This is the main length of the right side frame of a tracked undercarriage. It ties rollers, chain tensioner and cross members together. Datum: x forward from the sprocket axle, z up from the ground, y from the track's middle.

- Joins an end plate at x = 285 and a front fork of the same section at x = 1,520.
- Four rollers at x = 370, 698, 1,026 and 1,354, z = 136. Each is 208 mm long with its shims, goes in from below and takes an M16 bolt from each side. Separate welded saddles carry the load.
- A 175 mm spring works along y = 0, z = 281, from x = 1,256 forward.
- A grease valve points outboard at x = 1,059, z = 281 and needs spanner access. Its cover has M10 bolts at (1,036, 202) and (1,152, 322), which screw into DIN 929 weld nuts on the inside of the wall.
- Two cross members are welded to the inboard wall and the top.
- Load 42 kN standing, plus side load in turns. Mud.
- Our longest bend is 1,250 mm, in 6 mm plate at most.
- 120 a year.

Rollers that come in from below ask for a channel open downward. I bend it from one 6 mm S355 blank, the thickest the shop can bend at 1,235 mm. The inside is 208 mm wide to take the rollers, so the outside is 220.

Three bends make two walls and a roof that falls 10 degrees to each side, so slurry runs off. The ridge is 381 mm high, which leaves 5 mm between the spring and the roof.

The laser cuts every opening in the flat. The roller holes are 18 mm for M16 bolts: they stay clear, so the saddles carry the machine and not the bolts. The grease window is 90 mm square with 25 mm corners, which spare the wall a sharp notch. It runs from x = 1,037 to 1,127, so a socket fits over the valve. Two 12.7 mm holes take the 12.5 mm collars of the cover's weld nuts. Holes of 11 mm would clear the bolts, but they are 1.5 mm too small for the collars, and the nuts wouldn't sit on the wall.

The part in FreeCAD (millimetres):

```python
"""Right beam."""

import math
import FreeCAD as App
import Part
from FreeCAD import Vector


def cos(degrees):
    return math.cos(math.radians(degrees))


def tan(degrees):
    return math.tan(math.radians(degrees))


RIGHT = -1
AXLE_Z = 281  # sprockets, idlers and tensioners
ROLLER_XS = [370 + 328 * k for k in range(5)]
RAIL = 36
PIN_Z = 50
BEAM_HALF, BEAM_FOOT, RIDGE_Z, ROOF = 110, 110, 381, 10
WALL, BEAM_R = 6, 20  # the thickest plate that the brake bends at this length
BEAM_X = 285
FORK_X = 1520  # bent in two lengths and butt welded, as the brake is 1250 long
ROLLER_HOLE = 18  # clear of the bolt: the saddles carry the machine
GREASE_X, GREASE_Z = 1094, 262
GREASE_WINDOW = 90, 90, 25
GREASE_BOLTS = [(-58, -60), (58, 60)]
WELD_NUT_HOLE = 12.7  # for the 12.5 collar of a DIN 929 nut M10
ROLLER_R = 50
ROLLER_Z = PIN_Z + RAIL + ROLLER_R


def beam_body(inset):
    """The beam as a full body at a depth under its outside, open to the foot."""
    half, ridge = BEAM_HALF - inset, RIDGE_Z - inset / cos(ROOF)
    eave = ridge - half * tan(ROOF)
    corners = [(half, BEAM_FOOT), (half, eave), (0, ridge), (-half, eave), (-half, BEAM_FOOT)]
    points = [Vector(BEAM_X, y, z) for y, z in corners]
    body = Part.Face(Part.makePolygon(points + points[:1])).extrude(Vector(FORK_X - BEAM_X, 0, 0))
    bends = [e for e in body.Edges if e.BoundBox.XLength > 1 and e.CenterOfMass.z > BEAM_FOOT + 1]
    return body.makeFillet(BEAM_R - inset, bends)


def grease_opening():
    width, height, radius = GREASE_WINDOW
    corner = Vector(GREASE_X - 12 - width / 2, -BEAM_HALF, AXLE_Z - 8 - height / 2)
    block = Part.makeBox(width, BEAM_HALF, height, corner)
    return block.makeFillet(radius, [e for e in block.Edges if e.BoundBox.YLength > 1])


def roller_holes(start, end):
    return [
        Part.makeCylinder(ROLLER_HOLE / 2, 2 * BEAM_HALF + 2, Vector(x, -BEAM_HALF - 1, ROLLER_Z), Vector(0, 1, 0))
        for x in ROLLER_XS
        if start < x < end
    ]


def grease_cover_holes(side):
    return [
        Part.makeCylinder(
            WELD_NUT_HOLE / 2,
            WALL + 2,
            Vector(GREASE_X + x, side * (BEAM_HALF + 1), GREASE_Z + z),
            Vector(0, -side, 0),
        )
        for x, z in GREASE_BOLTS
    ]


piece = beam_body(0).cut(beam_body(WALL))
piece = piece.cut(grease_opening())
for hole in roller_holes(BEAM_X, FORK_X) + grease_cover_holes(RIGHT):
    piece = piece.cut(hole)

result = piece
Part.show(result)
```
